A round, flat-footed peroxide tank stands in a robot's head above electronics. This dish carries it and leads leaks away.

Datum: centre of the dish's upper face; radius/bearing from the front, counterclockwise seen from above.

- Tank: radius 168, 3 kg when full to the brim. Its 12 mm drain passes down at 155/212°. Only a flat ring from radius 146 to 160 stands on the dish: outside it the tank's edge is rounded by 8 mm, and inside it the underside rises, and clears the floor by 5 mm over the stands' screws.
- Drip sleeve from below: bore 20, under the drain.
- Three stands below, tapped M4: 80/60°, 180°, 300°.
- Tank strap, M4 screws from above: 179/0°, 120°, 240°.
- Circuit board below, M3: x ±55, y 90 and 148 (y rearward).
- Level sensor above, M3: (±15, -174.5) turned 160°.
- Four sensor brackets below, M3: (±11, -166) turned 45°, 135°, 225°, 315°.
- Head wall: radius 208 at the floor, 214 from 11 mm up. Fan air and 2 mm leads pass between wall and dish.
- 300 a year.

A leak has to be caught all round the tank and let out at one place, without a seam. A dish spun from one disc of aluminium does this, and its simple former suits 300 a year.

The outer radius is 198 mm. That gives 27 mm of catching room inside the rim round the tank, and leaves 16 mm to the head's wall higher up for air and leads. The rim stands 12 mm above the floor, and a 9 mm outer radius at its foot suits spinning and wiping.

The wall is 3 mm thick, so the M3 screws for board, level sensor and brackets get six turns straight in the floor. The strap's M4 screws go into pressed-in nuts, in 5.4 mm holes. Plain 4.5 mm holes lie over the three stands. Every screw through the floor is set in sealant.

A 20 mm hole under the drain matches the sleeve's bore, so liquid runs round the 12 mm coupling and out. The floor is flat, as the tank's foot needs.

CAD program (build123d, mm):

```python
"""Tank tray. A dish that keeps any leak off the board and the other electronics below, and lets it out by the drip sleeve. Its screws are set in sealant; air and leads go round its rim.
The origin is on the ground under the robot: the brief's datum lies at z = 1496. The front is -y, and bearings run from there toward +x."""

import math
from build123d import *

WALL = 3
TRAY_Z, TRAY_R, TRAY_RIM, TRAY_ROUND, TRAY_POST_R = 1493, 198, 1508, 9, 80
TANK_R = 168
DRAIN_BEARING = 212
DRAIN_R = 155
DRIP_TUBE = (20, 23)
SPIDER_ARMS = (0, 120, 240)
SPIDER_FOOT = 179
MIST_BOARD_HOLES = [(x, y) for x in (-55, 55) for y in (-29, 29)]
MIST_BOARD_R = 119
LEVEL_BEARING, LEVEL, LEVEL_HOLES = 160, (20, 12, 26), [(-15, 0), (15, 0)]
RADARS = (225, 315, 45, 135)
RADAR_FEET = [(-11, -166), (11, -166)]
LOBES = (60, 180, 300)
CLEAR = {3: 3.4, 4: 4.5, 5: 5.5, 6: 6.6, 8: 9}
CLINCH = {3: (4.2, 6.3), 4: (5.4, 7.9)}  # a self-clinching nut's hole and body
BELOW = (Align.CENTER, Align.CENTER, Align.MAX)


def sin(a):
    return math.sin(math.radians(a))


def cos(a):
    return math.cos(math.radians(a))


def polar(r, bearing):
    return r * sin(bearing), -r * cos(bearing)


def turned(points, *bearings):
    """Plan points of the front, repeated at each bearing."""
    return [(x * cos(b) - y * sin(b), x * sin(b) + y * cos(b)) for b in bearings for x, y in points]


def on_top(points, z):
    return [Pos(x, y, z) for x, y in points]


def outline(points, plane=Plane.XY):
    """A polygon whose corners (x, y, radius) are rounded."""
    with BuildSketch(plane) as sketch:
        Polygon(*[p[:2] for p in points], align=None)
        for x, y, radius in (p for p in points if len(p) > 2):
            fillet(sketch.vertices().sort_by_distance((x, y, 0))[0], radius)
    return sketch.sketch


def spun(points, arc=360):
    """Revolves a profile (radius, z) about z."""
    revolve(outline(points, Plane.XZ), Axis.Z, arc)


def drill(places, d, depth):
    with Locations(*places):
        Cylinder(d / 2, depth, align=BELOW, mode=Mode.SUBTRACT)


DRAIN = polar(DRAIN_R, DRAIN_BEARING)
TRAY_POSTS = [polar(TRAY_POST_R, b) for b in LOBES]
SPIDER_FEET = [polar(SPIDER_FOOT, b) for b in SPIDER_ARMS]
MIST_BOARD_POSTS = [(x, y + MIST_BOARD_R) for x, y in MIST_BOARD_HOLES]
LEVEL_R = TANK_R + 0.5 + LEVEL[1] / 2
LEVEL_SCREWS = turned([(x, -LEVEL_R) for x, _ in LEVEL_HOLES], LEVEL_BEARING)
RADAR_SCREWS = turned(RADAR_FEET, *RADARS)

floor = TRAY_Z + WALL
with BuildPart() as tray:
    spun([(0, TRAY_Z), (TRAY_R, TRAY_Z, TRAY_ROUND), (TRAY_R, TRAY_RIM), (TRAY_R - WALL, TRAY_RIM), (TRAY_R - WALL, floor, TRAY_ROUND - WALL), (0, floor)])
    for points, d in (([DRAIN], DRIP_TUBE[0]), (TRAY_POSTS, CLEAR[4]), (SPIDER_FEET, CLINCH[4][0]), (MIST_BOARD_POSTS + LEVEL_SCREWS + RADAR_SCREWS, 3)):
        drill(on_top(points, floor), d, WALL)

result = tray.part
```
